- Keeps a tiny spring in line between two rollers of a roller brake, in a prosthetic hand.
- Datum: the brake's axis; y toward the middle of the roller pair; z = 0 at the cam's lower face.
- Rollers: 2.5 mm in diameter, 4 mm long, at (±2.44, 3.48). When the brake is freed, one moves about 10° round the axis toward the other.
- Spring: 1.2 mm outside diameter, lying along x between the rollers at y = 3.48, z = 2. It pushes them apart.
- Cam below: its top is at y = 2.77.
- Fixed ring outside: bore radius 5.5 mm, sliding past the part.
- Room along the axis: 4.2 mm.
- Only the spring's light side forces act; in oil.
- 160 a year.

A spring this small would buckle or wander off the rollers' centre line. The space round it is closed on every side, so a loose block that fills the space can hold it without any fastening.

The block runs from 0.08 mm above the cam to 0.08 mm inside the ring and is 4 mm high. A groove 1.3 mm wide, open toward the cam, leaves the spring 0.1 mm of play.

The moving roller sets the width. The gap between the rollers is 2.4 mm at rest and still over 1.6 mm when the brake is freed. A waist of 1.4 mm therefore stays clear. Toward the ring the rollers curve away, and the block widens there so that it cannot tip.

Brass slides well on the steel ring and mills cleanly at this size. Outline and groove are cut in one holding, and a slitting saw takes the piece off its block.

The part in build123d (millimetres):

```python
"""Spring guide. Here the cam's lower face is at z = -3.5, not 0, so the part runs from z = -3.5 to 0.5."""

import math
from functools import cache
from build123d import *

PX = (1, 0, 0)
PY = (0, 1, 0)
PZ = (0, 0, 1)
CORNER_M = 1.6


def turned(point, degrees):
    """A point of a plane, turned about the origin."""
    c, s = math.cos(math.radians(degrees)), math.sin(math.radians(degrees))
    return (point[0] * c - point[1] * s, point[0] * s + point[1] * c, *point[2:])


def spot(place, *point):
    """Where a point of a placed piece lies."""
    return tuple((place * Pos(*point)).position)


def way(place, direction):
    """Where a direction of a placed piece points."""
    return tuple(Vector(spot(place, *direction)) - place.position)


def oblong(u0, u1, v0, v1, *radius):
    """The corners of a rectangle."""
    return [(u0, v0, *radius), (u1, v0, *radius), (u1, v1, *radius), (u0, v1, *radius)]


PLATE_T = 4
RING_BORE = 11
RING_Z = (-PLATE_T, 0.6)
CLUTCH_ROLLER_D, CAM_Z = 2.5, (-3.5, 0.5)
CLUTCH_SPREAD, CLUTCH_WEDGE = 35, 10
CLUTCH_ROLLER = turned((0, (RING_BORE - CLUTCH_ROLLER_D) / 2), -CLUTCH_SPREAD)
CAM_OFFSET = CLUTCH_ROLLER[0] / math.tan(math.radians(CLUTCH_SPREAD - CLUTCH_WEDGE)) - CLUTCH_ROLLER[1]
CAM_R = math.hypot(CLUTCH_ROLLER[0], CLUTCH_ROLLER[1] + CAM_OFFSET) - CLUTCH_ROLLER_D / 2
CAM_D = 7
CLUTCH_SPRING = (1.2, 0.15, 2 * CLUTCH_ROLLER[0] - CLUTCH_ROLLER_D)  # outside, wire, fitted length
SPRING_GUIDE_FOOT, SPRING_GUIDE_R, SPRING_GUIDE_GROOVE = CAM_R - CAM_OFFSET + 0.08, RING_BORE / 2 - 0.08, CLUTCH_SPRING[0] + 0.1
SPRING_GUIDE_FLANK = [(0.7, SPRING_GUIDE_FOOT), (0.7, 4.2, CORNER_M), (1.5, 5.6)]


def outline(corners):
    """A flat face from its corners (u, v) or (u, v, radius)."""
    points, stretches = [Vector(c[0], c[1]) for c in corners], []
    for k, corner in enumerate(corners):
        here = points[k]
        if len(corner) < 3:
            stretches.append([here])
            continue
        back, on = (points[k - 1] - here).normalized(), (points[(k + 1) % len(points)] - here).normalized()
        half = math.acos(back.dot(on)) / 2
        reach, sag = corner[2] / math.tan(half), corner[2] / math.sin(half) - corner[2]
        stretches.append([here + back * reach, here + (back + on).normalized() * sag, here + on * reach])
    edges = []
    for this, following in zip(stretches, stretches[1:] + stretches[:1]):
        if len(this) == 3:
            edges.append(Edge.make_three_point_arc(*this))
        if (following[0] - this[-1]).length > 1e-6:
            edges.append(Edge.make_line(this[-1], following[0]))
    return Face(Wire(edges))


def prism(corners, axis, start, end, mode=Mode.ADD, place=Location()):
    """Extrudes an outline along x (drawn in y, z), y (drawn in x, z) or z (drawn in x, y)."""
    plane, along = {"x": (Plane.YZ, PX), "y": (Plane.XZ, PY), "z": (Plane.XY, PZ)}[axis]
    sketch = place * Pos(Vector(along) * min(start, end)) * plane.location * outline(corners)
    extrude(sketch, abs(end - start), dir=way(place, along), mode=mode)


def lathe(profile, mode=Mode.ADD):
    """Revolves a profile of (diameter, z) about z."""
    revolve(Plane.XZ * outline([(d / 2, z) for d, z in profile]), Axis.Z, mode=mode)


@cache
def make_spring_guide():
    middle = sum(CAM_Z) / 2
    with BuildPart() as guide:
        prism(SPRING_GUIDE_FLANK + [(-x, *rest) for x, *rest in SPRING_GUIDE_FLANK[::-1]], "z", *CAM_Z)
        lathe(oblong(0, 2 * SPRING_GUIDE_R, *RING_Z), Mode.INTERSECT)
        groove = oblong(0, CLUTCH_ROLLER[1] + SPRING_GUIDE_GROOVE / 2, middle - SPRING_GUIDE_GROOVE / 2, middle + SPRING_GUIDE_GROOVE / 2)
        prism(groove, "x", -CAM_D, CAM_D, Mode.SUBTRACT)
    return guide.part


result = make_spring_guide()
```
